Both doors of a blast cabinet lift off their hinges. This part is the fixed axle on which a door's socket turns, two to a door.

- Datum: underside of the steel lug that carries it, z up. The lug is 10 thick with a hole of 8.2.
- A loose brass washer, 10.5 x 18 x 2, must lie from z 14 to 16.
- The door's socket stands on that washer. Its bore is 10, from z 16 to a closed end at z 53.
- Load from the heavier door, about 16 kg: 160 N down if one pin carries it all. With someone pushing the open door against its stops, 375 N sideways at about z 33.
- The door is hung by hand, onto two pins at once.
- It stays in the lug for good. Gritty air, no oil.
- 600 a year.

A door's weight and a sideways push both have to reach a 10 mm lug, so the pin has three steps, turned from S235 bar.

The 8 mm spigot fills the lug's depth and is welded in. A collar, 16 across and 4 thick, sits on the lug and carries the washer at z 14, so the weight bears on a face and not on the weld. Above it the pin is 9.8 thick and 36 long, which leaves 0.2 in the bore and 3 below the socket's closed end. The door therefore rests on the washer, not on the pin's tip.

The spigot is the weakest section: 375 x 23 / 50 = 173 MPa, against 235 at yield.

The last 4 mm taper to 6.8, which lets the socket find the pin. The running surface is masked in powder coating: 0.08 a side would use up 0.16 of the 0.2 clearance.

The part in FreeCAD (millimetres):

```python
"""Hinge pin."""

import FreeCAD as App
import Part
from FreeCAD import Vector

BREAK = 0.5  # chamfer on turned edges
KNUCKLE_BORE = 10
PIN_D, PIN_L, PIN_COLLAR_D, PIN_COLLAR, PIN_SPIGOT = KNUCKLE_BORE - 0.2, 36, 16, 4, 8
LUG_T = 10


def turned(profile):
    """Revolves corners (radius, z) about z."""
    points = [Vector(x, 0, z) for x, z in profile]
    face = Part.Face(Part.makePolygon(points + points[:1]))
    return face.revolve(Vector(0, 0, 0), Vector(0, 0, 1), 360)


def pin_profile():
    """Radius and height from the tip down to the collar."""
    r, seat = PIN_D / 2, LUG_T + PIN_COLLAR
    return [(r - 1.5, seat + PIN_L), (r, seat + PIN_L - 4), (r, seat), (PIN_COLLAR_D / 2, seat)]


r = PIN_SPIGOT / 2
result = turned([(0, LUG_T + PIN_COLLAR + PIN_L), *pin_profile(), (PIN_COLLAR_D / 2, LUG_T), (r, LUG_T), (r, BREAK), (r - BREAK, 0), (0, 0)])
Part.show(result)
```
